The balance needs a seat that holds one vial upright while it is dosed and weighed. All heights are from the top face of the weighing pan, which is 64 mm across. A boss in its middle, 11.8 mm in diameter and 6 mm high, centres your part; it must lift off by hand for washing.

The vial is glass, 27 mm across, 36 mm high, and up to 30 g filled. The gripper sets it down with its bottom at 38 mm, up to 2 mm off centre. The opened fingers come down to 57 mm and stand partly over your part, so stay at least 2 mm below them. The weigh cell takes 220 g in all, and the pan uses 45 g of that. Expect drips of water-based samples, pH 4 to 9, and alcohol. We build 30 machines a year with one each.

Weight and the fingers shape this piece. The cell has 220 - 45 - 30 = 145 g left for it. Acetal, turned from rod, gives 66 g at 38 mm diameter, resists the liquids and does not chip the glass.

The vial stands on a floor at 38 mm. The pocket is 16 mm deep, so the rim ends at 54 mm, 3 mm under the fingers, and still holds the vial over almost half its height. Its bore is 28 mm, 0.5 mm of play all round. A 2 mm chamfer at the mouth widens the catch to 2.5 mm off centre, more than the gripper's error.

A 12 mm bore runs right through. Its lower end drops over the pan's boss with 0.1 mm of play all round, so the nest centres itself and lifts off without tools.

CAD program (build123d, mm):

```python
"""Vial nest."""

from functools import cache
from build123d import *

NEST_D = 38
NEST_H = 54
NEST_DEEP = 16
VIAL_D = 27


def outline(points, plane=Plane.XY):
    with BuildSketch(plane) as sketch:
        with BuildLine():
            Polyline(*points, close=True)
        make_face()
    return sketch.sketch


def turned(profile):
    """A round piece from its half section, (radius, z) by (radius, z)."""
    with BuildPart() as piece:
        revolve(outline(profile, Plane.XZ), Axis.Z)
    return piece.part


@cache
def make_nest():
    bore, outer, floor = VIAL_D / 2 + 0.5, NEST_D / 2, NEST_H - NEST_DEEP
    return turned([(6, 0), (outer - 0.5, 0), (outer, 0.5), (outer, NEST_H - 0.5), (outer - 0.5, NEST_H), (bore + 2, NEST_H), (bore, NEST_H - 2), (bore, floor), (6, floor)])


result = make_nest()
```
